- Where: on the flat top of a robot's load plate, at each of its two ends. Six other pads cover the rest.
- Why: a steel stand of up to 600 kg rests here. It must not slide at 0.5 m/s², nor scratch the plate's paint.
- Datum: the plate's centre.
- Share of the surface: 22.5° to each side of the long axis, from the slewing ring's area at about 160 mm radius out to the plate's rim at 444 mm.
- Plate screws: countersunk M8, heads 18 mm across, on the two border lines at 212 mm radius. They must come out with the pads in place.
- Locating-pin hole: M12, on the long axis at 245 mm.
- Label: keep 100 × 68 mm free, centred on the long axis at 307 mm.
- Oil and dust occur. 1,000 a year.

Holding the stand takes friction of only 0.05, so nearly any rubber grips well enough. Oil decides for NBR. Pressure is no problem: about 54,000 mm² remain after the cut-outs, and even the full 5.9 kN on one pad gives 0.11 MPa. A 3 mm sheet is enough, die cut in one stroke and bonded down.

The outline stays 3 mm inside the plate's rim, so a knock on the rim does not catch the edge and peel it. The inner edge is an arc of 165 mm radius.

Each side is set back 7 mm from the border line, which leaves a 14 mm gap to the next pad. Round the screws that is too narrow, so 22 mm round notches clear the 18 mm heads.

A 16 mm hole frees the locating pin, and a 102 × 70 mm window frames the label below the load's surface. Sharp corners are rounded by 6 mm, because corners lift first.

The part in build123d (millimetres):

```python
"""End pad."""

from math import atan2, cos, degrees, radians, sin
from build123d import *

SIDES = (1, -1)
PAD_T = 3
PLATE_R = 444
PLATE_HALF = 306
PLATE_CORNER = 190
PAD_IN, PAD_R, PAD_GAP, PLATE_BOLT_R, FIXING_R = 3, 165, 14, 212, 245
LABEL, LABEL_Y = (102, 70), 307


def ring_of(radius, count, start=0):
    return [(radius * cos(radians(start + 360 * k / count)), radius * sin(radians(start + 360 * k / count))) for k in range(count)]


PLATE_BOLTS = ring_of(PLATE_BOLT_R, 8, 22.5)


def circles(points, d):
    """Cuts round holes in the open sketch."""
    with Locations(*points):
        Circle(d / 2, mode=Mode.SUBTRACT)


def window(x0, x1, y0, y1, r, mode=Mode.SUBTRACT):
    """Cuts a rectangle with round corners in the open sketch."""
    with Locations(((x0 + x1) / 2, (y0 + y1) / 2)):
        RectangleRounded(abs(x1 - x0), abs(y1 - y0), r, mode=mode)


def leaning(bearing, distance, z, tilt):
    """A plane that faces outward at a bearing from +y, and leans in by tilt above height z."""
    a, t = radians(bearing), radians(tilt)
    return Plane((distance * sin(a), distance * cos(a), z), x_dir=(-cos(a), sin(a), 0), z_dir=(sin(a) * cos(t), cos(a) * cos(t), sin(t)))


def plate_outline(inset=0):
    with BuildSketch() as outline:
        Circle(PLATE_R - inset)
        Rectangle(2 * (PLATE_HALF - inset), 2 * PLATE_R + 10, mode=Mode.INTERSECT)
        fillet(outline.vertices(), PLATE_CORNER - inset)
    return outline.sketch


bearing = 0

with BuildPart() as p:
    with BuildSketch() as outline:
        add(plate_outline(PAD_IN))
        Circle(PAD_R, mode=Mode.SUBTRACT)
        for s in SIDES:
            split(bisect_by=leaning(bearing + s * 112.5, -PAD_GAP / 2, 0, 0), keep=Keep.BOTTOM)
        sharp = [v for v in outline.vertices() if abs(abs((degrees(atan2(v.X, v.Y)) - bearing)) - 22.5) < 3]
        fillet(sharp, 6)
        circles(PLATE_BOLTS, 22)
        circles(ring_of(FIXING_R, 4), 16)
        if bearing == 0:
            window(-LABEL[0] / 2, LABEL[0] / 2, LABEL_Y - LABEL[1] / 2, LABEL_Y + LABEL[1] / 2, 3)
    extrude(amount=PAD_T)

result = p.part
```
